This boss joins a valve to a stainless manifold bar, and one design must serve two bars. Both have 16 mm holes. One has a 4 mm wall and a flat 24 wide; the other has a 6 mm wall and a flat only 16 wide between R12 corners.

The valve has an R1/4 taper thread, its tip level with the bar's face. The thread is cut for 8.7 from the tip, and 7 of it must engage. At 12 above the face comes a heel 15.5 across, and at 14 a hexagon of 21. The fitter may draw the valve up one more turn (1.34 mm) to point its handle.

Coolant is glycol and water at 10 bar, tested at 16. The boss is welded on, and the valve's thread should not show. 18,000 a year.

At 18,000 a year the boss should come off a lathe complete, so it is turned, tapped and parted from 304 bar in one chucking.

A spigot of 15.9 x 4 centres it in the hole. Above sits a rim of 23 x 2.4 for the weld, which fits the 24 flat. On the 16 flat the rim overhangs the corners by 12 − √(12² − 3.5²) = 0.5, and the weld fills that.

The Rp1/4 thread starts 7 above the bar and runs 10 deep. That gives the 7 of engagement and leaves 3 below the valve's tip for drawing up. It is chased after welding, since heat distorts it.

Above the thread a plain mouth of 16 hides the valve's run-out and lets its heel in. The boss ends at 12.5, which leaves 1.5 under the hexagon, more than the extra turn. Its outside of 19 leaves a 1.5 wall round the mouth.

The model, in CadQuery:

```python
"""Boss. Its thread is chased after welding. The mouth shrouds the valve's run-out. On the bar with the 16 flat the weld fills 0.5 under the rim's sides."""

import cadquery as cq

G_D = 13.16
G_CORE = 11.8
MALE_L = 12
ENGAGED = 7
BOSS_D, BOSS_H, BOSS_RIM_D, BOSS_RIM_H, BOSS_RIM_R = 19, 12.5, 23, 2.4, 1.2
SPIGOT_D = 15.9
SPIGOT_H = 4
SHROUD_D = 16
BOSS_TAP = 10
VALVE_AT = 12  # over the bar; the hexagon stays a turn clear of the boss
BOSS_THREAD_Z = VALVE_AT - MALE_L + ENGAGED


def rod(d, z0, z1):
    return cq.Workplane("XY", origin=(0, 0, z0)).circle(d / 2).extrude(z1 - z0)


boss = (
    rod(BOSS_D, 0, BOSS_H)
    .union(rod(BOSS_RIM_D, 0, BOSS_RIM_H).edges(">Z").fillet(BOSS_RIM_R))
    .union(rod(SPIGOT_D, -SPIGOT_H, 0))
    .cut(rod(G_CORE, -SPIGOT_H, BOSS_H))
    .cut(rod(G_D, BOSS_THREAD_Z - BOSS_TAP, BOSS_H))  # Rp1/4
    .cut(rod(SHROUD_D, BOSS_THREAD_Z, BOSS_H))
)

result = boss
```
